Body of the hand-operated shut-off valve on a compressor's 28 bar discharge outlet.

- Compressor pad: 22 mm gas passage, two M8 threads 22 mm either side of it.
- Spindle, at right angles to the passage: disc 20 mm diameter and 8 mm thick, thread M12 × 1.25, stem 10 mm, travel 16 mm. Fully out, the disc's back must seal against the body.
- Pipe socket, in line with the spindle: spigot 22.4 mm diameter and 16 mm long, collar 28 mm, brazed in.
- Stem packing: 10 × 13 × 5.5 mm, pressed by a gland with M14 × 1 thread that needs 6.5 mm of depth.
- Protective cap: M20 × 1.5, sealing on a 17 × 2 mm O-ring and reaching 11 mm over the body's end.
- Gauge connection: R 1/8. It must be possible to change the gauge with the plant under pressure.
- Hot gas, outdoor air, spanner loads.
- 6,000 a year.

Everything that seals or guides the spindle lies on its axis, so I put chamber, back seat, thread, packing bore and gland thread in one line, to be machined in one holding. The axis runs 23 mm above the flange's sealing face.

The chamber is 22.5 mm wide and takes the socket's spigot with a brazing gap of 0.05 mm a side. Its inner end steps down to 14 mm: that step is the back seat. The gauge's 3.5 mm hole enters behind it, so a fully opened spindle cuts the gauge off from the gas.

The body is 30 mm wide, which leaves 3.75 mm beside the chamber: 2.8 × 11.25 / 3.75 = 8.4 MPa. That is little, but spanners and pipes also pull on the body, so I cast it in ductile iron rather than grey. It parts on the plane through spindle and passage, and its sides are drafted.

The flange is an oval round its two screws, about 10 mm thick, with 14 mm spot faces that leave 8 mm under the screw heads. The O-ring's groove leaves 2.3 mm of wall over the packing.

The model, in FreeCAD:

```python
"""Discharge valve body."""

import FreeCAD as App
import Part
from FreeCAD import Vector
from math import asin, cos, radians, sin, tan

M8 = (8, 1.25)
SPINDLE_THREAD = (12, 1.25)
GLAND_THREAD = (14, 1)
CAP_THREAD = (20, 1.5)
RP8 = (9.728, 0.907)
NECK_D = 23
CAP_L = 41
CAP_GRIP = 11
GAUGE_WAY = 3.5
PACKING_D = 13
PACKING_L = 5.5
GLAND_IN = 6.5
CAP_GROOVE = (17.6, 3)

v = dict(port=18, back=-12, room=5, gauge=-18.5, bolts=22, bolt=M8, waist=17, ear=9, flange=8, axis=23, half=26, wide=30, top=40, bore=22.5, tip=85)


def oval(z, bolts, waist, ear):
    """A two-bolt flange, long along y."""
    lean = asin((waist - ear) / bolts)
    ear_x, ear_y = ear * cos(lean), bolts + ear * sin(lean)
    waist_x, waist_y = waist * cos(lean), waist * sin(lean)

    def line(a, b):
        return Part.LineSegment(Vector(*a, z), Vector(*b, z)).toShape()

    def arc(a, b, c):
        return Part.Arc(Vector(*a, z), Vector(*b, z), Vector(*c, z)).toShape()

    return Part.Face(Part.Wire([
        arc((ear_x, ear_y), (0, bolts + ear), (-ear_x, ear_y)),
        line((-ear_x, ear_y), (-waist_x, waist_y)),
        arc((-waist_x, waist_y), (-waist, 0), (-waist_x, -waist_y)),
        line((-waist_x, -waist_y), (-ear_x, -ear_y)),
        arc((-ear_x, -ear_y), (0, -bolts - ear), (ear_x, -ear_y)),
        line((ear_x, -ear_y), (waist_x, -waist_y)),
        arc((waist_x, -waist_y), (waist, 0), (waist_x, waist_y)),
        line((waist_x, waist_y), (ear_x, ear_y)),
    ]))


def turned(plane, *corners):
    """A solid of revolution about the plane's y from corners (radius, y)."""
    points = [Vector(r, y, 0) for r, y in corners]
    solid = Part.Face(Part.makePolygon(points + points[:1])).revolve(Vector(0, 0, 0), Vector(0, 1, 0), 360)
    solid.Placement = plane
    return solid


def tapered(outline, depth, taper):
    """A solid from an outline on y = 0, narrowing toward -y.

    Each point is (x, z), the way it moves inward, and the centre of the
    quarter round to the next point, or None for a straight line.
    """
    inset = depth * tan(radians(taper))
    near = [Vector(x, 0, z) for (x, z), _, _ in outline]
    far = [Vector(x + inset * i, -depth, z + inset * k) for (x, z), (i, k), _ in outline]
    sides, near_edges, far_edges = [], [], []
    for n, (_, _, centre) in enumerate(outline):
        m = (n + 1) % len(outline)
        if centre is None:
            sides.append(Part.Face(Part.makePolygon([near[n], near[m], far[m], far[n], near[n]])))
            near_edges.append(Part.makeLine(near[n], near[m]))
            far_edges.append(Part.makeLine(far[n], far[m]))
        else:
            c = Vector(centre[0], 0, centre[1])
            turn = (near[n] - c).cross(near[m] - c)
            sides.append(Part.makeLine(near[n], far[n]).revolve(c, turn, 90))
            near_edges.append(Part.Vertex(near[n]).revolve(c, turn, 90))
            far_edges.append(Part.Vertex(far[n]).revolve(c, turn, 90))
    ends = [Part.Face(Part.Wire(near_edges)), Part.Face(Part.Wire(far_edges))]
    return Part.makeSolid(Part.Shell(sides + ends))


def valve_casting():
    """Parted on y = 0."""
    s = 2
    half, wide, top, axis, waist = v["half"], v["wide"] / 2, v["top"], v["axis"], v["waist"]
    reach = v["bolts"] + v["ear"] + 1
    flange = oval(-3, v["bolts"], waist, v["ear"]).extrude(Vector(0, 0, v["flange"] + 6))
    draft = Part.Face(Part.makePolygon([Vector(-30, y, z) for y, z in [
        (0, -s - 0.8), (reach, -s), (reach, v["flange"] + 1.5),
        (0, v["flange"] + 2.3), (-reach, v["flange"] + 1.5), (-reach, -s),
        (0, -s - 0.8),
    ]])).extrude(Vector(60, 0, 0))
    flange = flange.common(draft)

    r = 2
    foot, low = waist - 1, axis - wide
    side = tapered([
        ((-foot, 3), (1, 1), None),
        ((foot, 3), (-1, 1), None),
        ((foot, low - r), (-1, 0), (foot + r, low - r)),
        ((foot + r, low), (0, 1), None),
        ((half + s, low), (0, 1), None),
        ((half + s, top), (0, -1), None),
        ((-half + r, top), (0, -1), (-half + r, top - r)),
        ((-half, top - r), (1, 0), None),
        ((-half, low + r), (1, 0), (-half + r, low + r)),
        ((-half + r, low), (0, 1), None),
        ((-foot - r, low), (0, 1), (-foot - r, low - r)),
        ((-foot, low - r), (1, 0), None),
    ], wide, 1.5)
    block = side.fuse(side.mirror(Vector(0, 0, 0), Vector(0, 1, 0))).removeSplitter()
    rounded = Part.makeBox(3 * half + 0.1, 2 * wide + 0.2, top + 1, Vector(-half - 0.1, -wide - 0.1, 0))
    corners = [e for e in rounded.Edges if e.BoundBox.XMax < -half and e.BoundBox.ZLength > top]
    rounded = rounded.makeFillet(wide - 2, corners)
    block = block.common(rounded)  # round toward the neck

    neck = turned(along, (0, end - s - 0.4), (NECK_D / 2 + s, end - s), (NECK_D / 2 + s, 12 - half), (0, 12 - half))
    return flange.fuse(block).fuse(neck).removeSplitter()


def spot_face(v):
    return 1.5 * v["bolt"][0] + 2


# along the spindle, from the middle of the port: back seat, neck's shoulder, neck's end
back = v["back"]
shoulder_x = CAP_L - v["tip"]
end = shoulder_x - CAP_GRIP
along = App.Placement(
    Vector(0, 0, v["axis"]),
    App.Rotation(Vector(0, 0, -1), Vector(1, 0, 0), Vector(0, -1, 0), "XYZ"),
)

body = valve_casting().common(Part.makeBox(200, 100, 100, Vector(v["half"] - 200, -50, 0)))
cap, neck, root, groove = CAP_THREAD[0] / 2, NECK_D / 2, CAP_GROOVE[0] / 2, CAP_GROOVE[1]
body = body.cut(turned(
    along,
    (0, end - 5), (0, end), (cap - 1, end), (cap, end + 1), (cap, shoulder_x - groove), (root, shoulder_x - groove),
    (root, shoulder_x), (neck, shoulder_x), (neck, -v["half"] - 1), (neck + 3, -v["half"] - 1), (neck + 3, end - 5),
))

# chamber, spindle thread and stuffing box
bore, room, floor = v["bore"] / 2, back - v["room"], end + GLAND_IN + PACKING_L
body = body.cut(turned(
    along,
    (0, v["half"]), (bore + 0.5, v["half"]), (bore, v["half"] - 0.5), (bore, back), (7, back), (7, room),
    (SPINDLE_THREAD[0] / 2, room), (SPINDLE_THREAD[0] / 2, floor), (PACKING_D / 2, floor),
    (PACKING_D / 2, end + GLAND_IN), (GLAND_THREAD[0] / 2, end + GLAND_IN), (GLAND_THREAD[0] / 2, end), (0, end),
))
body = body.cut(Part.makeCylinder(v["port"] / 2, v["axis"] - 3))

# gauge port, led behind the back seat
core = round(RP8[0] - RP8[1], 1) / 2
body = body.cut(turned(
    App.Placement(Vector(v["gauge"], 0, v["top"]), App.Rotation(Vector(1, 0, 0), 90)),
    (0, 0), (RP8[0] / 2, 0), (RP8[0] / 2, -6.5), (core, -6.5), (core, -8), (0, -8 - core / tan(radians(70))),
))
body = body.cut(Part.makeCylinder(GAUGE_WAY / 2, v["top"] - v["axis"] - 4, Vector(room + 1, 0, v["axis"] + 4)))

bolt_points = [(0, -v["bolts"]), (0, v["bolts"])]
for x, y in bolt_points:
    body = body.cut(Part.makeCylinder(v["bolt"][0] / 2 + 0.5, v["flange"] + 1, Vector(x, y, -1)))
    body = body.cut(Part.makeCylinder(spot_face(v) / 2, 3, Vector(x, y, v["flange"])))

result = body.removeSplitter()
Part.show(result)
```
